The arms of a spraying drone fold about this pin, by hand, several times a day through 132 degrees.

Datum: outer face of the first fixed lug; distances along the pin.

- Two fixed aluminium lugs, each 9.3 mm thick, lie at 0 to 9.3 mm and 39.7 to 49 mm. Both have 10.00 mm bores.
- The arm's knuckle is 30 mm wide and fills the gap but for 0.2 mm a side. It turns on plain bushes of 10.04 mm bore.
- Up to 9 kN square to the pin at full rotor lift.
- The pin must not turn in the lugs, or the soft aluminium wears. It must not work out under vibration.
- A depot must be able to take it out to change a crashed arm.
- Pesticide and wash water; no greasing.

8,000 a year.

If the knuckle spreads its 9 kN evenly, the pin bends under 56 N m, or 570 MPa at 10 mm diameter. Plain steel would yield, so I use 23MnB4 hardened to 36 HRC, good for about 1,000 MPa.

At this number the blank is cold headed and its groove rolled, with hardly any waste. Grinding then gives two diameters. The first 8 mm under the head are 10.02 mm and press into one lug, so the pin stands still and the bushes do the turning. The rest is 9.97 mm, which slides through the bushes and the far lug on assembly.

The 14 mm head stops it one way. An E-clip in a 9 mm groove, 49.3 mm under the head, stops it the other way, just outside the far lug. For an arm change the clip comes off and the pin is driven out by its free end. Zinc protects it from the spray. A coat of 8 µm adds 0.016 mm to a diameter, so both are ground that much smaller, and measure 10.02 and 9.97 mm once plated.

The model, in CadQuery:

```python
"""Hinge pin. Its head bears on the first lug's outer face at z = 0, and the shank points down: a distance of 49 mm along the pin is z = -49."""

import cadquery as cq

PIN_D = 10
FORK_W = 49
E_CLIP_T = 1.1
E_CLIP_GROOVE = 9
PIN_HEAD_D, PIN_HEAD_H, PIN_SEAT_L = 14, 3, 8  # the hinge pin is pressed into one lug by a seat under its head, and the bushes turn on it


def spun(outline):
    """A body of revolution about Z from its (radius, height) corners."""
    return cq.Workplane("XZ").polyline(outline).close().revolve(360, (0, 0), (0, 1))


HINGE_PIN_GRIP, PIN_R, PIN_SEAT_R = FORK_W + 0.3, PIN_D / 2 - 0.015, PIN_D / 2 + 0.01
HINGE_PIN = [(PIN_HEAD_D / 2 - 0.8, PIN_HEAD_H), (PIN_HEAD_D / 2, PIN_HEAD_H - 0.8), (PIN_HEAD_D / 2, 0), (PIN_SEAT_R, 0), (PIN_SEAT_R, -PIN_SEAT_L), (PIN_R, -PIN_SEAT_L),
             (PIN_R, -HINGE_PIN_GRIP), (E_CLIP_GROOVE / 2, -HINGE_PIN_GRIP), (E_CLIP_GROOVE / 2, -HINGE_PIN_GRIP - E_CLIP_T - 0.05), (PIN_R, -HINGE_PIN_GRIP - E_CLIP_T - 0.05),
             (PIN_R, -HINGE_PIN_GRIP - 3.2), (PIN_R - 0.5, -HINGE_PIN_GRIP - 3.7)]
profile = HINGE_PIN

result = spun([(0, profile[0][1]), *profile, (0, profile[-1][1])])
```
